Each shoulder of a small toy robot needs a fixed post for the arm to turn on, trapped when the two torso shells are screwed together. From the torso's outer flat as datum, the wall is 1.6 mm thick and has a 4.5 mm square opening split by the seam, with a rib 2.95 behind the flat; outward, the arm's hub has a 3.6 bore and is 3.9 long, a 3.5 × 1 O-ring between hub and flat gives 17 mN m of friction, and a 1.7 × 5 screw with a washer head must clamp at 4.0 without squeezing the hub. A child may load the elbow, 9.4 out and 9 below, with 10 N; 400,000 a year.

The post must not turn, pull out or snap. A 4.4 square in the wall's opening stops it turning, both against the friction and while the screw is driven. A flange 7.4 across and 1.2 thick behind the wall stops it pulling out, and ends just short of the rib, which backs it against the screwdriver.

The round part is 3.44 at its end and widens slightly to 3.5 at the root, for draft. It is 4.0 long, 0.1 more than the hub, so the washer seats on the post and the O-ring alone sets the friction.

The pilot hole runs past the root, so that section is hollow: in the worst direction 10 N × 13 mm / 4.2 mm³ is about 31 MPa. Moulded acetal bears about twice that. The mould opens along the axis, with square, post and hole on one side. A 0.3 chamfer leads the arm on.

CAD program (build123d, mm):

```python
"""Pivot pin. The shoulder's post, along z from the torso's flat."""

import math
from build123d import *

WALL = 1.2
PLAY = 0.1
LEAD_IN = 0.3
PILOT = 1.35
SHORT = 5
PIVOT_D, PIVOT_L = 3.5, 4  # the post of shoulder and elbow, on which a washer-head screw seats
PIVOT_NECK, PIVOT_FLANGE, SHOULDER_SEAT = 4.4, 7.4, 1.7  # the shoulder's post is keyed by a square and trapped by a flange in the torso's seam


def slope(angle):
    return math.tan(math.radians(angle))


def post(at, way, d, length, draft=0.5):
    """A round boss or hole, d across at its start, that widens along way."""
    plane = Plane(at, z_dir=way)
    return Solid.make_cone(d / 2, d / 2 + length * slope(draft), length, plane) if draft else Solid.make_cylinder(d / 2, length, plane)


def nose(at, way, d):
    """What a chamfer takes off a post, d across, that ends at a point and runs back along way."""
    end = Plane(at, z_dir=way)
    return Solid.make_cylinder(d / 2 + 0.2, LEAD_IN + 0.1, end) - Solid.make_cone(d / 2 - LEAD_IN, d / 2 + 0.1, LEAD_IN + 0.1, end)


def pilot(at, way, grip):
    """The hole in which a screw forms its thread, 0.8 deeper than the screw reaches."""
    return post(Vector(at) + Vector(way) * (grip + 0.8), -Vector(way), PILOT - 0.05, grip + 1.3)


wall = SHOULDER_SEAT - PLAY + 0.06
with BuildPart() as pin:
    with BuildSketch(Plane.XY.offset(-wall)):
        Circle(PIVOT_FLANGE / 2)
    extrude(amount=-WALL)
    with BuildSketch():
        RectangleRounded(PIVOT_NECK, PIVOT_NECK, 0.4)
    extrude(amount=-wall)
    end = (0, 0, PIVOT_L)
    add(post(end, (0, 0, -1), PIVOT_D - 0.06, PIVOT_L + 0.1))
    add([nose(end, (0, 0, -1), PIVOT_D - 0.06), pilot(end, (0, 0, -1), SHORT)], mode=Mode.SUBTRACT)

result = pin.part
```
